- Closes the outer end of a pump port against 210 bar, clamps the valve seat in it and houses the delivery valve.
- Heights run outward from the seat's top face, which lies 26.5 mm from the pump's axis.
- Seat: loose disc, 8.8 mm across with a 3 mm hole.
- Valve: 5 mm disc, 1 thick, with a nipple to 4.8 mm; it must stop after 0.7 mm of lift. A 4 mm spring behind it needs a flat roof.
- Port: 9 mm wide at the seat, thread M10x1 from 1 to 7.5 mm, then 11 mm H7.
- Outlet: a 3.3 mm hole in one side of the port, centred at 1.5 mm. The head may stop at any angle to it.
- Seal: O-ring 8.5x1.5, 90 Shore A, in the 11 mm bore.
- Outer limit: a case of 38 mm radius about the pump's axis slides over the port.
- Three per pump, 9,000 a year; in oil.

Oil pushes the head outward with 21 x 95 = 2.0 kN. Tightened to 5 N m, an M10 x 1 thread gives about 5 / (0.2 x 0.01) = 2,500 N, so the seat stays clamped. The skirt carries that on some 14.4 mm² between its slots, or 174 MPa, which suits C45. I turn the head, slot the skirt and broach the socket.

The pocket is 5.2 mm wide to guide the valve. It is 5.5 mm deep, so the nipple meets its roof after 0.7 mm.

Two crossed slots, 2 mm wide, let the oil out. The skirt is only 7.6 mm across in the 9 mm port. The ring left round it leads from all four openings to the outlet, whatever angle the head stops at.

The O-ring lies outside the thread. Behind it a land, turned to fit the 11 mm bore with less than 0.05 mm of gap, keeps the rubber from being squeezed out.

The head is 11 mm long. Its rim then lies 37.9 mm from the pump's axis, just inside the case, so the key's socket is sunk.

The model, in FreeCAD:

```python
"""Pump head. Screw plug of a port, tightened to 5 N m. Its skirt clamps the seat and guides the valve; the oil leaves by the slots. Origin on the seat"""

import FreeCAD as App
import Part
from FreeCAD import Vector
from math import cos, radians, sin, tan

PORT_D = 11
HEAD_L, HEAD_SKIRT_D, HEAD_SKIRT_L, HEAD_SLOT, HEAD_GROOVE, HEAD_CUP_D, HEAD_CUP_L, HEAD_KEY, HEAD_KEY_DEPTH = 11, 7.6, 2.5, 2, 8.7, 5.2, 5.5, 4, 2.5
HEAD_FIT = 0.005  # off the radius of the land behind the O-ring; in the bored port, H7, the gap stays under 0.05


def turn(profile):
    """Revolves (radius, z) about Z."""
    points = [Vector(r, 0, z) for r, z in profile]
    face = Part.Face(Part.makePolygon(points + points[:1]))
    return face.revolve(Vector(0, 0, 0), Vector(0, 0, 1), 360)


def drill(top, d, depth, angle=140):
    """A drilled hole with its point."""
    return turn([(0, top), (d / 2, top), (d / 2, top - depth), (0, top - depth - d / 2 / tan(radians(angle / 2)))])


def head_body():
    """The pump head as turned: skirt, M10 x 1 thread, O-ring groove and land."""
    land, root, skirt, cup = PORT_D / 2 - HEAD_FIT, PORT_D / 2 - 1.2, HEAD_SKIRT_D / 2, HEAD_CUP_D / 2
    return turn([(cup, 0), (skirt, 0), (skirt, HEAD_SKIRT_L), (4.4, HEAD_SKIRT_L), (5, HEAD_SKIRT_L + 0.6), (5, HEAD_GROOVE - 1), (root, HEAD_GROOVE - 1),
                 (root, HEAD_GROOVE + 1), (land, HEAD_GROOVE + 1), (land, HEAD_L - 0.3), (land - 0.3, HEAD_L), (0, HEAD_L), (0, HEAD_CUP_L), (cup, HEAD_CUP_L)])


def hex_socket(top, flats, depth):
    r = flats / 2 / cos(radians(30))
    points = [Vector(r * cos(radians(a)), r * sin(radians(a)), top - depth) for a in range(0, 360, 60)]
    return Part.Face(Part.makePolygon(points + points[:1])).extrude(Vector(0, 0, depth))


head = head_body()
head = head.cut(Part.makeBox(PORT_D, HEAD_SLOT, HEAD_SLOT, Vector(-PORT_D / 2, -HEAD_SLOT / 2, 0)))
head = head.cut(Part.makeBox(HEAD_SLOT, PORT_D, HEAD_SLOT, Vector(-HEAD_SLOT / 2, -PORT_D / 2, 0)))
head = head.cut(drill(HEAD_L, HEAD_KEY - 0.05, HEAD_KEY_DEPTH + 0.3))
head = head.cut(hex_socket(HEAD_L, HEAD_KEY, HEAD_KEY_DEPTH))

result = head
Part.show(result)
```
